Two wheels and a gear must turn as one on this axle in a toy. Zero is midway between the wheels, left positive.

The wheels' inner faces are at ±7.9, and each has a blind bore of 1.76 mm, 3.4 deep. The gear has a bore of 1.94 mm from −0.225 to 4.575; it goes on from the left and must come to rest with its right end at −0.225, within a tenth or so. A loose spacer with a 2.1 bore follows, up to 6.175. The bearings are 2.1 mm slots at 6.3 to 7.6 and −6.3 to −7.5. A spring lies on the axle from −4.35 to −2.85. A pinion turns 3.2 mm above the axis, over the middle.

Torque is 5 mN·m at 193 rpm and 31 stalled; the load is 1.0 N. Make 100,000 a year.

The gear's place decides the shape: it needs a shoulder at −0.225. A turned shoulder would mean cutting the whole bar down, so I head the axle from steel wire and upset a collar 3.2 mm across and 0.9 long. That leaves 1.7 mm to the spring and 1.6 mm to the pinion above.

The bearings and the gear run on the full 2 mm. The ends are 1.8 mm for 3.4 mm, to press into the wheels, and the axle is 22.6 mm long, so each end stops on the floor of its bore and sets the wheels' distance. Being thinner, the left end also passes through the gear's bore without scraping it.

Ends and gear seat are knurled to carry the torque. Stalled, the shear stress in the thin end is at most 31/1.145 = 27 MPa, little for steel. Small points lead the ends in.

The part in CadQuery (millimetres):

```python
"""Drive axle. It is drawn along z, from midway between the wheels; +z is the left."""

import cadquery as cq

MODULE = 0.5
SHIFT = 0.3  # of the pinion's teeth, in modules
ADDENDUM = 0.95
PINION_TEETH = 10
AXLE_MESH = (0.25, 1.225, (0.15, 0.3))
AXLE_CROWN_HUB = 3.6
SHAFT_D = 2
PIN_POINT = 0.25
SEAT_D = 1.8
CAP_T = 0.8
WHEEL_W = 4.2
DRIVE_TRACK = 20
AXLE_COLLAR = 3.2, 0.9  # the crown gear is pressed up to it


def tip_radius(teeth, shift, addendum=ADDENDUM):
    return MODULE * (teeth / 2 + addendum + shift)


def crown_depth(pinion, mesh):
    """From a pinion's axis to the roots of the crown gear that it drives."""
    return tip_radius(pinion, SHIFT) + mesh[0]


AXLE_CROWN_X = crown_depth(PINION_TEETH, AXLE_MESH)
WHEEL_SEAT = WHEEL_W - CAP_T
DRIVE_AXLE_END = (DRIVE_TRACK + WHEEL_W) / 2 - CAP_T


def shaft_end(z, way, seat=0):
    """(radius, z) from the axis at the lower (way 1) or upper (-1) end of a shaft, over its point and its thinner seat, if it has one."""
    r = (SEAT_D if seat else SHAFT_D) / 2
    step = [(r, z + way * seat), (SHAFT_D / 2, z + way * (seat + 0.2))] if seat else []
    return [(0, z), (r - PIN_POINT, z), (r, z + way * PIN_POINT), *step][::way]


def upset(d, low, high):
    """(radius, z) round a collar."""
    return [(SHAFT_D / 2, low), (d / 2 - 0.2, low), (d / 2, low + 0.2), (d / 2, high - 0.2), (d / 2 - 0.2, high), (SHAFT_D / 2, high)]


COLLAR_X = AXLE_CROWN_X - AXLE_CROWN_HUB
DRIVE_AXLE = shaft_end(-DRIVE_AXLE_END, 1, WHEEL_SEAT) + upset(AXLE_COLLAR[0], COLLAR_X - AXLE_COLLAR[1], COLLAR_X) + shaft_end(DRIVE_AXLE_END, -1, WHEEL_SEAT)

result = cq.Workplane("XZ").polyline(DRIVE_AXLE).close().revolve(360, (0, 0, 0), (0, 1, 0))
```
